A 3.1 g solar module, 33 x 24 mm with a flat back, has to be fixed above the deck of a small car. Design what holds it.

Measure from the module's centre, with x forward. Below it, the deck is flat for about 5 mm to each side and then starts to curve down; 5 mm further forward the flat is only 3.8 mm to each side. Solder joints 0.9 mm high stand on the deck 9 mm behind the centre, and others hang from the module's rear corners. Six long ones, 0.65 mm high, run down the deck's curved sides abreast of the centre, three on each side, and begin 5.3 mm out from it. Two 1 mm wires are folded into the space between and cross each other there.

The whole car must stay low, so keep the gap under 4 mm. The buyer fits it last, by hand, and nothing may need time to dry. It has to take the knocks of a car that runs into walls. 5,000 a year.

Foam with adhesive on both faces holds at once and needs no holes in the module. It also gives a little when the car hits a wall.

The wires set the thickness. Two of them crossing take 2 mm, so 3 mm leaves room for them and for the solder joints, and stays within the gap allowed.

The patch is 10 mm square, about as wide as the flat of the deck under the module's centre. At its front corners the deck has already dropped by about 0.07 mm, which the foam follows. It ends 5 mm behind the centre, clear of the joints at 9, and the space round it is left for the wires. At the sides it stops 0.3 mm short of the long joints, so it can't be wider; if it is laid a little off, the foam gives over their ends. For 3.1 g, 100 mm² of adhesive is ample.

It is cut from the roll on a steel-rule die, a cheap tool. The corners are rounded at 0.5 mm.

CAD program (build123d, mm):

```python
"""Tape."""

from build123d import *

TAPE_W, TAPE_T, TAPE_R = 10, 3, 0.5

with BuildPart() as tape:
    with BuildSketch():
        RectangleRounded(TAPE_W, TAPE_W, TAPE_R)
    extrude(amount=TAPE_T)

result = tape.part
```
